When a robot joint loses power, a spring lifts a pin into the path of a catch on the motor shaft. Design that catch.
- It sits loose on a Ø22 shaft, squeezed between two Ø32 bronze washers. It slips there at about 2 N m, so the rotor isn't stopped dead.
- The pin is Ø8 with a square tip, its axis at radius 26.5, parallel to the shaft. Lowered, its tip is 0.7 mm below the lower washer's friction face; raised, 1.8 mm above it.
- A Ø2 rod at radius 29 slides parallel to the shaft and must never be touched.
- The shaft turns at up to 3,030 rpm when the pin rises.
- The joint's gear ratio is 101, and the joint may turn no more than 1° before it is caught.
- 12,000 a year.

One degree at the joint is 101° at the motor, so four arms at 90° are enough while the joint is at rest or slow. More arms would narrow the gaps. With four, the pin has about 30 mm of free path at its radius, or 3.6 ms at full speed, in which to rise. Whether it rises fully in one gap at that speed is to be tested.

At full speed the star misses the 1°. Pin and rod together weigh 7 g, and the pin's spring gives 1.7 N, so the first 0.7 mm takes 2.4 ms. The motor turns 44° in that time and up to 90° more before an arm comes: 134°, or 1.3° at the joint. That counts from the moment the solenoid lets the pin go; each millisecond it takes to do so adds 0.18°, and this delay is still to be measured. To keep to 1°, letting go and climbing that 0.7 mm may take only 0.6 ms together. That asks at least 27 N of the pin's spring, against which the present solenoid, with 2.3 N at full stroke, couldn't draw the pin back. Before the star is made, either the pin's drive must be changed, spring and solenoid together, to keep within that 0.6 ms, or the buyer must settle whether 1.3° plus the solenoid's delay will do at full speed.

The star is flat, so it is blanked from C45 sheet and hardened. At 1.9 mm thick, it is met by the raised pin over nearly its whole edge. The Ø32 hub matches the washers.

The arms end at radius 27.3, which leaves 0.7 mm to the rod. They taper from 7 to 3 mm: the root carries the bending, and a light tip lessens the blow. Since the rotor slips on, only the star's own energy hits the pin. I estimate 1.3 kN and 1,100 MPa, still to be tested. Root fillets of 3 mm spread that stress.

The model, in OpenSCAD:

```openscad
// Large brake star.

$fn = 180;

tail_d = 22;
star_d = 32;
pin_r = 26.5;
STAR_T = 1.9;
STAR_ARMS = 4;
STAR_ROOT_W = 7;
STAR_TIP_W = 3;
STAR_FILLET = 3;
TIP_FILLET = 1;
SOLENOID_OUT = 2.5;
solenoid_r = pin_r + SOLENOID_OUT;

hub = star_d / 2;
tip = solenoid_r - 1.7;  // clears the solenoid's rod

function half_width(x) = (STAR_ROOT_W + (STAR_TIP_W - STAR_ROOT_W) * (x - hub) / (tip - hub)) / 2;

module arm() {
    end = tip + 1;
    polygon([
        [0, -half_width(0)], [end, -half_width(end)],
        [end, half_width(end)], [0, half_width(0)]
    ]);
}

module blank() {
    intersection() {
        for (i = [0 : STAR_ARMS - 1])
            rotate(i * 360 / STAR_ARMS) arm();
        circle(tip);
    }
    circle(hub);
}

// The arms taper, so that they and the hub share the blow of a stop from full speed:
// 0.13 J, 1.3 kN and 1100 MPa in a large joint.
module star_plan() {
    difference() {
        offset(r = TIP_FILLET) offset(delta = -TIP_FILLET)
            offset(r = -STAR_FILLET) offset(delta = STAR_FILLET)
                blank();
        circle(tail_d / 2 + 0.1);
    }
}

linear_extrude(STAR_T) star_plan();
```
